A toy car's two gearmotors share one housing. Two of your plates, identical, stand back to back; one is the other turned half round about x. Datum: the wheel axle at their joint; x toward the motors, z outward, in mm.

- Motors: 12 diameter with flats at 10, corners rounded 0.6, 15 long, nose 4. This plate's own is at (15.27, 5.69), front face z 5; the other's rear passes through at (15.27, −5.69).
- Half-shaft: 2 diameter, inner end z 1.3, 570 rpm, 12 N radial.
- Fixed gear pins, 1 diameter: at (9.88, 4.93) from z 5.1, and (4.90, 2.71) from z 3.9. Their gears' undersides run at z 6.6 and 8.5.
- The gear cover sits on z 6.2, with a clamping lug at (6.7, −5.3), top z 8.2, for a 1.7 × 12 thread-forming screw.

The centres must hold for module 0.3 gears. 400,000 a year.

With identical plates, each must hold one motor by its nose and the other by its can. So this one has a pocket 5 mm deep with a 4.04 mm nose hole in its 1.2 mm floor, and beside it an opening right through. The pocket floors are rounded by 0.6 mm, like the can's edge.

Acetal, injection moulded, is bearing and structure in one. The shaft runs in a greased 2.08 mm bore, about 4.5 mm long: 12 N / (2 × 4.5) = 1.3 MPa. The pins press lightly into 0.99 mm holes from the same tool, which fixes their centres. Three small posts reach to z 8.4 and carry the second gear clear of the first.

A 2.9 mm spigot on the back enters a counterbore in the other plate, and the other's spigot enters this one. Screws through the covers' lugs thread into these spigots and clamp the whole stack.

The model, in FreeCAD:

```python
"""Motor plate. Two, back to back, hold both motors: each by the nose in one plate and by the can in the other."""

import math
import FreeCAD as App
import Part
from FreeCAD import Vector

DRAFT = 0.6
GAP = 0.1  # play under the gears and the half-shaft's end
MODULE, PINION_TEETH, WHEEL_TEETH, OUTPUT_TEETH = 0.3, 9, 27, 28  # 3 x 3 x 3.11 = 28:1
CENTRE_PLAY = 0.05
STAGE_ANGLES = (29, 24, 8)  # axle to second pin, to first pin, to motor
LAYER = 1.9
MOTOR_D = 12
MOTOR_FLATS = 10
MOTOR_NOSE = 4
MOTOR_FACE = 5
PLATE_TOP = 6.2
GEAR_Z = 6.6
PLATE_FILLET = 0.6
BOX_AXLE_R = 5.8
BOX_MOTOR_R = 7.25
BOX_SCREW = (6.7, -5.3)
SPIGOT_D = 2.9
SHAFT_Z = 1.3
BEARING_D = 2.08
JOURNAL_D = 4.4
PIN_FIT = 0.99
PIN_L = (8, 10)
PIN_Z = (5.1, 3.9)
SCREW_CLEAR = 1.9
SCREW_PILOT = 1.35


def toward(start, length, angle):
    return start[0] + length * math.cos(math.radians(angle)), start[1] + length * math.sin(math.radians(angle))


def centres(teeth):
    return MODULE * (teeth + PINION_TEETH) / 2 + CENTRE_PLAY


SECOND_PIN = toward((0, 0), centres(OUTPUT_TEETH), STAGE_ANGLES[0])
FIRST_PIN = toward(SECOND_PIN, centres(WHEEL_TEETH), STAGE_ANGLES[1])
MOTOR_AT = toward(FIRST_PIN, centres(WHEEL_TEETH), STAGE_ANGLES[2])
OTHER_MOTOR_AT = (MOTOR_AT[0], -MOTOR_AT[1])
SLOPE = math.tan(math.radians(DRAFT))


def post(x, y, d, tip, root):
    """A round post, or a core pin, of diameter d at its tip, drafted toward its root."""
    length = abs(root - tip)
    return Part.makeCone(d / 2, d / 2 + length * SLOPE, length, Vector(x, y, tip), Vector(0, 0, root - tip))


def outline(arcs, z):
    """A closed wire of arcs (centre, radius, start angle, end angle), joined by lines where they don't meet."""
    edges = []
    for (at, r, start, end), (next_at, next_r, next_start, _) in zip(arcs, arcs[1:] + arcs[:1]):
        first, middle, last = [Vector(*toward(at, r, start + (end - start) * k), z) for k in (0, 0.5, 1)]
        edges.append(Part.Arc(first, middle, last).toShape())
        after = Vector(*toward(next_at, next_r, next_start), z)
        if last.distanceToPoint(after) > 1e-6:
            edges.append(Part.LineSegment(last, after).toShape())
    return Part.Wire(edges)


def belt(circles, grow=0.0, z=0.0):
    """A belt round circles (x, y, radius), given anticlockwise."""
    circles = [(x, y, r + grow) for x, y, r in circles]
    pairs = list(zip(circles, circles[1:] + circles[:1]))
    normals = [math.degrees(math.atan2(b[1] - a[1], b[0] - a[0]) - math.acos((a[2] - b[2]) / math.dist(a[:2], b[:2]))) for a, b in pairs]
    arcs = []
    for circle, before, out in zip(circles, normals[-1:] + normals[:-1], normals):
        arcs.append((circle[:2], circle[2], before, before + (out - before) % 360))
    return outline(arcs, z)


def plate_wire(shrink, z):
    """Round the axle and both motors. The draft rounds the notch between the motors by as much as the outline shrinks."""
    x, y = OTHER_MOTOR_AT
    out = math.degrees(math.atan2(y, x) - math.acos((BOX_AXLE_R - BOX_MOTOR_R) / math.hypot(x, y)))
    notch = math.degrees(math.asin(-y / BOX_MOTOR_R))
    corner = toward(OTHER_MOTOR_AT, BOX_MOTOR_R, notch)
    return outline([
        ((0, 0), BOX_AXLE_R - shrink, -out, 360 + out),
        (OTHER_MOTOR_AT, BOX_MOTOR_R - shrink, out, notch),
        (corner, shrink, 180 + notch, 180 - notch),
        (MOTOR_AT, BOX_MOTOR_R - shrink, -notch, -out),
    ], z)


def drafted_belt(circles, height):
    return Part.makeLoft([belt(circles), belt(circles, -height * SLOPE, height)], True, True)


def drafted_can(at, grow, height):
    x, y = at
    r = MOTOR_D / 2 + grow
    flat = MOTOR_FLATS / 2 + grow
    shrink = height * SLOPE
    can = Part.makeCone(r, r - shrink, height, Vector(x, y, 0))
    can.rotate(Vector(x, y, 0), Vector(0, 0, 1), 90)  # the seam goes with a flat
    left = x - MOTOR_D
    section = Part.makePolygon([
        Vector(left, y - flat, 0),
        Vector(left, y + flat, 0),
        Vector(left, y + flat - shrink, height),
        Vector(left, y - flat + shrink, height),
        Vector(left, y - flat, 0),
    ])
    return can.common(Part.Face(section).extrude(Vector(2 * MOTOR_D, 0, 0))).Solids[0]


def plate_pocket(pocket):
    """Rounds the edge of a pocket's floor."""
    return pocket.makeFillet(PLATE_FILLET, [e for e in pocket.Edges if e.CenterOfMass.z > MOTOR_FACE - 0.01])


def plate_boss(at, d, tip):
    """Stands on a pocket's floor, with a fillet round its root."""
    boss = post(*at, d, tip, MOTOR_FACE).fuse(Part.makeCylinder(d / 2 + 2 * PLATE_FILLET, GAP, Vector(*at, MOTOR_FACE)))
    root = [
        e for e in boss.Edges
        if isinstance(e.Curve, Part.Circle) and abs(e.CenterOfMass.z - MOTOR_FACE) < 0.01 and e.Curve.Radius < d / 2 + PLATE_FILLET
    ]
    return boss.makeFillet(PLATE_FILLET, root)


pilot = (BOX_SCREW[0], -BOX_SCREW[1])
# the notch starts all but sharp at the bottom
plate = Part.makeLoft([plate_wire(0.001, 0), plate_wire(PLATE_TOP * SLOPE, PLATE_TOP)], True, True)
for pocket in (
    drafted_belt([(0, 0, BOX_AXLE_R - 1.2), (2.8, -5.2, 1.1), (5.8, 0, 1.1), (2.8, 5.2, 1.1)], MOTOR_FACE),
    drafted_belt([(4, 0, 1.25), (9.3, 0, 1.1)], MOTOR_FACE),
    drafted_can(MOTOR_AT, 0.1, MOTOR_FACE),
):
    plate = plate.cut(plate_pocket(pocket))
plate = plate.removeSplitter()
for boss in (plate_boss((0, 0), JOURNAL_D, 0.1), plate_boss(SECOND_PIN, 2.9, PIN_Z[1] - 1.2)):
    plate = plate.fuse(boss).removeSplitter()
plate = plate.cut(drafted_can(OTHER_MOTOR_AT, 0.1, PLATE_TOP))

posts = [post(*FIRST_PIN, 2.6, GEAR_Z - GAP, PLATE_TOP), post(*pilot, SPIGOT_D, -1, 0)]
posts += [post(*toward(SECOND_PIN, 1.8, STAGE_ANGLES[1] + angle), 1.2, GEAR_Z + LAYER - GAP, PLATE_TOP) for angle in (80, 180, 280)]  # lift the second gear clear of the first
plate = plate.multiFuse(posts).removeSplitter()

first_pin_depth = GEAR_Z - MOTOR_FACE + 0.05
for hole in (
    Part.makeCylinder(MOTOR_NOSE / 2 + 0.02, 2, Vector(*MOTOR_AT, PLATE_TOP - 2)),
    Part.makeCylinder(PIN_FIT / 2, first_pin_depth, Vector(*FIRST_PIN, GEAR_Z - first_pin_depth)),
    Part.makeCylinder(PIN_FIT / 2, PIN_L[1], Vector(*SECOND_PIN, PIN_Z[1])),
    # the half-shaft's bearing, with a countersunk mouth
    Part.makeCylinder(BEARING_D / 2, PLATE_TOP - SHAFT_Z + GAP, Vector(0, 0, SHAFT_Z - GAP)),
    Part.makeCone(BEARING_D / 2, BEARING_D / 2 + 0.4, 0.5, Vector(0, 0, PLATE_TOP - 0.5)),
    # the box's screw, counterbored for the other plate's spigot
    Part.makeCylinder(SCREW_CLEAR / 2, PLATE_TOP + 0.1, Vector(*BOX_SCREW, 0)),
    Part.makeCylinder(SPIGOT_D / 2 + 0.06, 1.1, Vector(*BOX_SCREW, 0)),
    Part.makeCylinder(SCREW_PILOT / 2, PLATE_TOP, Vector(*pilot, -1)),
):
    plate = plate.cut(hole)

result = plate.removeSplitter()
Part.show(result)
```
